This piece hangs from the front end of a walking robot's hip yoke and holds the pin on which the far side of the hip's roll joint turns, with up to 1.5 kN up or down at the pin's journal, 4.5 mm behind the piece's back face. With the roll axis as datum, the yoke's end face is 88 mm wide and reaches from 96 to 108 mm above it, with M6 threads at 13 and 33 mm and 5 mm dowels at 23 mm on both sides of the middle, all 102 mm up; the pin has a 19 mm body, a 36 mm flange with three M3 screws on a 28 mm circle, and needs exactly 8 mm between its flange and the back face. The raised thigh's plates pass 48 mm to either side and reach, with their covers, 37 mm above the axis; its motor comes up to 21 mm below the axis. Raised or not, the thigh also rolls about this axis, by up to 30° either way. Two a year.

A flat plate does this job, milled from 7075 in one set-up, since every hole and the recess open to the front.

It is 10 mm thick. A recess 37 mm across and 2 deep brings the pin's seat to the required 8 mm and lets the flange in. The load acts 8.5 mm behind the middle of that seat: 1,500 N × 8.5 mm on a section of (40 − 19) × 8² / 6 = 224 mm³ gives 57 MPa, little for 7075.

The outline keeps the yoke's full 88 mm down to the yoke's lower edge, narrows to a neck 40 mm wide at 60 mm above the axis, and ends in a half circle of 20 mm radius round the pin, which leaves a rim of 1.5 mm round the recess. The two hollow corners at the neck's top have a radius of 10 mm for the cutter. A plain taper to about 64 mm at the pin, with lower corners rounded to 28 mm, clears only a thigh that rolls little. Fully raised, the thigh's motor strikes such corners from about 11° of roll, and its plates strike the sides from about 15°; at 30° the corners reach 23.7 mm from the axis toward a motor that is 21 mm away. The half circle stays 1 mm clear of the motor at any roll. The plates' upper inner edge, 48 mm out and 37 mm up, comes at 30° to 48 × cos 30° − 37 × sin 30° = 23 mm from the middle, 56 mm above the axis, and so passes the neck by 3 mm. Four 6.6 mm holes pass the M6 screws. The two dowel holes are reamed together with the yoke and take the shear.

CAD program (CadQuery, mm):

```python
"""Yoke front."""

import cadquery as cq

LEAD = 0.5
CLEAR = {1.6: 1.8, 2: 2.4, 2.5: 2.9, 3: 3.4, 4: 4.5, 5: 5.5, 6: 6.6}
YOKE_DOWEL_D = 5
PLATE = 8
IDLER_FLANGE_D, IDLER_BODY, IDLER_PCD, IDLER_GAP = 36, 19, 28, 1
HIP_CROSS_END = 74
YOKE_FRONT, YOKE_FRONT_T, YOKE_LOW, YOKE_TOP, YOKE_HALF = HIP_CROSS_END + IDLER_GAP, 10, 96, 108, 44
YOKE_SCREWS_Y = (-33, -13, 13, 33)
NECK_HALF, NECK_TOP, NECK_R = 20, 60, 10  # the raised thigh rolls past this neck by 30 degrees either way
YOKE_DOWEL_Y = 23

YOKE_SCREWS, YOKE_DOWELS = ([(y, (YOKE_LOW + YOKE_TOP) / 2) for y in row] for row in (YOKE_SCREWS_Y, (-YOKE_DOWEL_Y, YOKE_DOWEL_Y)))

face = YOKE_FRONT + YOKE_FRONT_T
front = cq.Workplane("YZ", origin=(face, 0, 0))
idler_seat = cq.Workplane("YZ", origin=(YOKE_FRONT + PLATE, 0, 0))

plate = (
    cq.Workplane("YZ", origin=(YOKE_FRONT, 0, 0))
    .moveTo(-NECK_HALF, 0)
    .threePointArc((0, -NECK_HALF), (NECK_HALF, 0))  # the half circle round the pin clears the thigh's motor at any roll
    .lineTo(NECK_HALF, NECK_TOP)
    .lineTo(YOKE_HALF, YOKE_LOW)
    .lineTo(YOKE_HALF, YOKE_TOP)
    .lineTo(-YOKE_HALF, YOKE_TOP)
    .lineTo(-YOKE_HALF, YOKE_LOW)
    .lineTo(-NECK_HALF, NECK_TOP)
    .close()
    .extrude(YOKE_FRONT_T)
)
plate = plate.edges("|X").filter(lambda e: abs(e.Center().z - NECK_TOP) < 0.01).fillet(NECK_R)
plate = plate.edges("|X and >Z").fillet(4)

# The recess for the idler pin's flange, then the pin's bore and tapped holes
plate = plate.copyWorkplane(front).pushPoints([(0, 0)]).hole(IDLER_FLANGE_D + 1, YOKE_FRONT_T - PLATE)
plate = (
    plate.copyWorkplane(idler_seat)
    .pushPoints([(0, 0)])
    .cskHole(IDLER_BODY, IDLER_BODY + 2 * LEAD, 90)
    .polarArray(IDLER_PCD / 2, 90, 360, 3)
    .hole(3)
)

# Screws and dowels
plate = (
    plate.copyWorkplane(front)
    .pushPoints(YOKE_SCREWS)
    .hole(CLEAR[6])
    .pushPoints(YOKE_DOWELS)
    .hole(YOKE_DOWEL_D)
)

result = plate
```
